This part carries the folding camera lift of a sewer crawler. The datum is on the deck below the arm's pivot: x left, y aft, z up, in mm. M3 deck threads lie at x ±33, y −28 and 13.

The arm pivots at z 22 and, with its friction leaves, fills x −16 to 16. Every second leaf, a steel one, is held by a 4 mm pin at z 8; the bronze ones between turn with the arm. Folded, the arm lies forward over the gas spring's foot, with its underside there at z 14. Fully raised, its heel stops on the base at z 3. A 10 mm clamp sleeve has a 12.4 mm square head on the left, which must slide but not turn. Eight disc springs, 14 mm across, press from the right. Together they are 8.8 mm high when free, and 7 mm when the clamp's nut seats on the base.

Two links pivot on M4 shoulder screws at y −43, z 11, against faces at x ±29. A gas spring's M4 screw is at y −21, z 9, against a face at x −13. A cable clip sits at x 0, y −42, on an M3 screw from below. The arm can pull forward with 2 kN. It lives wet, and 300 are needed a year.

All pivots must keep their distances, or the lift binds. So one piece holds them: a 3 mm plate, 74 by 70 mm, with five uprights milled from the solid.

The arm's two cheeks differ. The right one is 10 mm thick, with a 14.3 mm well, 7 mm deep, for the springs, and a 3 mm floor bored 10 mm to guide the sleeve. The left one is 5 mm, with a square hole for the sleeve's head. It stands 0.4 mm clear of the leaves, so that the clamp closes on them and not on the cheek.

If the cheeks share the 2 kN, the left one sees 1 kN × 19 mm / 301 mm³ = 63 MPa at its foot. Around the corners of the square only 2 mm of metal is left, so I choose 7075, anodised. Its temper must be T7351, not T6: the pressed pins keep the cheeks in tension across the thickness of the plate they are milled from, and there T6 cracks in the wet. The link posts are 6 mm thick and tapped through. The clip's screw is countersunk from below, so the plate lies flat on the deck.

The part in CadQuery (millimetres):

```python
"""Elevator base."""

import cadquery as cq

SIDES = (1, -1)  # left, right; the nose points to -y
CLEAR = {1.6: 1.8, 2: 2.4, 3: 3.4, 4: 4.5, 5: 5.5, 6: 6.6}
SINK = 2.24  # ISO 10642 head, in diameters
PIN_PRESS = 0.02  # taken off the reamed hole of a pressed m6 pin
TYRE_D = 140
AXLE_Z = TYRE_D / 2
HULL_X = 37
HULL_Z = 30
LID_T = 3
RIM_X = 33
BASE_SCREWS = [(s * RIM_X, y) for y in (112, 153) for s in SIDES]
DECK_Z = AXLE_Z + HULL_Z + LID_T
LINK_W = 14
LINK_X = 25
LINK_FOOT, ARM_OFFSET = (97, 114), (43, 11)
ARM_FOOT = (LINK_FOOT[0] + ARM_OFFSET[0], LINK_FOOT[1] + ARM_OFFSET[1])
ARM_X = 13
LEAF_T, LEAF_PAIRS, LEAF_PIN_D, LEAF_PIN_R = 0.5, 3, 4, 14  # the clamp's leaves on each side of the arm: bronze ones pinned to it, steel ones to the base
BASE_FRONT, BASE_REAR, BASE_T, CHEEK_X, CHEEK_R = 88, 158, 3, ARM_X + 2 * LEAF_PAIRS * LEAF_T, 9.5
CHEEK_SPAN = {1: (CHEEK_X + 0.4, CHEEK_X + 5.4), -1: (CHEEK_X, CHEEK_X + 10)}  # the clamp's sleeve takes up the play; the right cheek houses its springs
PIVOT_L = 4
STRUT_FOOT = (119, 112)
DECK_CLIP = (0, 98)

BASE_LUG_X, BASE_LUG_T = LINK_X + PIVOT_L, 6
FOOT, HEEL, EYE = ((y - ARM_FOOT[0], z - DECK_Z) for y, z in (LINK_FOOT, ARM_FOOT, STRUT_FOOT))  # on the base, from under the arm's pivot
CLAMP_D, CLAMP_HEAD, CLAMP_HEAD_R, CLAMP_PILOT, STRUT_POST_TOP = 10, 12.5, 3.2, 3, EYE[1] + 4.5
CLAMP_SPRINGS = 8
SPRING_WELL = CHEEK_SPAN[-1][1] - CHEEK_X - CLAMP_PILOT
CLAMP_SPRING = (14, 7.2, 0.8, SPRING_WELL / CLAMP_SPRINGS)  # outside, bore, thickness, and height as pressed from 1.1 when the nut seats on the cheek


def post(at, r, x, t):
    """An upright with a round top about its pivot."""
    y, z = at
    return (
        cq.Workplane("YZ", origin=(x, 0, 0))
        .moveTo(y - r, 0)
        .lineTo(y + r, 0)
        .lineTo(y + r, z)
        .threePointArc((y, z + r), (y - r, z))
        .close()
        .extrude(t)
    )


base = (
    cq.Workplane("XY", origin=(0, (BASE_FRONT + BASE_REAR) / 2 - ARM_FOOT[0], 0))
    .rect(2 * HULL_X, BASE_REAR - BASE_FRONT)
    .extrude(BASE_T)
    .edges("|Z")
    .fillet(2)
)
for s, (inner, outer) in CHEEK_SPAN.items():
    base = base.union(post(FOOT, LINK_W / 2, s * BASE_LUG_X, s * BASE_LUG_T))
    base = base.union(post(HEEL, CHEEK_R, s * inner, s * (outer - inner)))
base = base.union(
    cq.Workplane("XY", origin=(-ARM_X, EYE[0] - 5, 0)).box(BASE_LUG_T, 9, STRUT_POST_TOP, centered=False)
)

# The square of the clamp sleeve's head, which slides in the left cheek and can't turn.
clamp_key = (
    cq.Workplane("YZ", origin=(0, *HEEL))
    .rect(CLAMP_HEAD, CLAMP_HEAD)
    .extrude(CHEEK_SPAN[1][1])
    .edges("|X")
    .fillet(CLAMP_HEAD_R)
)
base = base.cut(clamp_key)

# Clearance holes for the base's screws, and one for an ISO 10642 screw from below.
base = (
    base.copyWorkplane(cq.Workplane("XY", origin=(0, 0, BASE_T)))
    .pushPoints([(x, y - ARM_FOOT[0]) for x, y in BASE_SCREWS])
    .hole(CLEAR[3])
)
base = base.copyWorkplane(
    cq.Workplane(cq.Plane((DECK_CLIP[0], DECK_CLIP[1] - ARM_FOOT[0], 0), (1, 0, 0), (0, 0, -1)))
).cskHole(CLEAR[3], SINK * 3, 90)

# Threads stand at their major diameter.
taps = cq.Workplane("YZ").pushPoints([FOOT, EYE]).circle(4 / 2).extrude(HULL_X, both=True)
leaf_pins = (
    cq.Workplane("YZ", origin=(0, HEEL[0], HEEL[1] - LEAF_PIN_R))
    .circle((LEAF_PIN_D - PIN_PRESS) / 2)
    .extrude(HULL_X, both=True)
)
pilot = cq.Workplane("YZ", origin=(-CHEEK_X, *HEEL)).circle(CLAMP_D / 2).extrude(-(CLAMP_PILOT + SPRING_WELL))
spring_well = (
    cq.Workplane("YZ", origin=(-CHEEK_SPAN[-1][1], *HEEL))
    .circle((CLAMP_SPRING[0] + 0.3) / 2)
    .extrude(SPRING_WELL)
)
base = base.cut(taps).cut(leaf_pins).cut(pilot).cut(spring_well)

result = base
```
